A hand prosthesis is tightened at the wrist by a strap that runs through a loop and folds back on itself. The loop hangs on a short textile tab fixed to the prosthesis.

- Strap: 13 mm wide, 1.2 mm thick. It must slide freely and lie flat over its full width.
- Tab: 10 mm wide, 1.2 mm thick, doubled round the opposite side of the loop and closed after threading.
- The wearer pulls with up to 50 N. The folded strap doubles that to 100 N on the loop.
- It lies against clothing and skin, so no end may catch.
- Sweat and daily washing.
- 250 a year.

A rectangle of 2 mm stainless spring wire does this with one bent piece and no weld. Its two bars are 9 mm apart. Between the 2.5 mm bends each bar is straight for 13.4 mm, so the 13 mm strap lies flat and does not climb into the corners.

The wire's ends meet with a 0.4 mm gap in the middle of the tab's bar. The 10 mm tab covers the gap, so no end can catch on a sleeve or on skin.

Because the loop is open there, each half of that bar works as a cantilever. Half of the 100 N acts about 6.7 mm from the side bar: 50 × 6.7 = 335 N mm. On 2 mm wire, with a section modulus of 0.785 mm³, that is about 430 MPa, which hard 301 carries without opening. Tumbling takes the burrs off the cut ends.

CAD program (CadQuery, mm):

```python
"""Strap loop."""

import cadquery as cq

LOOP_WIRE = 2
LOOP_BAR = 13.4
LOOP_SPAN = 9
LOOP_BEND_R = 2.5
LOOP_GAP = 0.4

half = LOOP_BAR / 2 + LOOP_BEND_R
path = (
    cq.Workplane("XZ")
    .moveTo(LOOP_SPAN, LOOP_GAP / 2)
    .lineTo(LOOP_SPAN, LOOP_BAR / 2)
    .tangentArcPoint((-LOOP_BEND_R, LOOP_BEND_R))
    .lineTo(LOOP_BEND_R, half)
    .tangentArcPoint((-LOOP_BEND_R, -LOOP_BEND_R))
    .lineTo(0, -LOOP_BAR / 2)
    .tangentArcPoint((LOOP_BEND_R, -LOOP_BEND_R))
    .lineTo(LOOP_SPAN - LOOP_BEND_R, -half)
    .tangentArcPoint((LOOP_BEND_R, LOOP_BEND_R))
    .lineTo(LOOP_SPAN, -LOOP_GAP / 2)
    .wire()
)

result = (
    cq.Workplane("XY", origin=(LOOP_SPAN, 0, LOOP_GAP / 2))
    .circle(LOOP_WIRE / 2)
    .sweep(path)
)
```
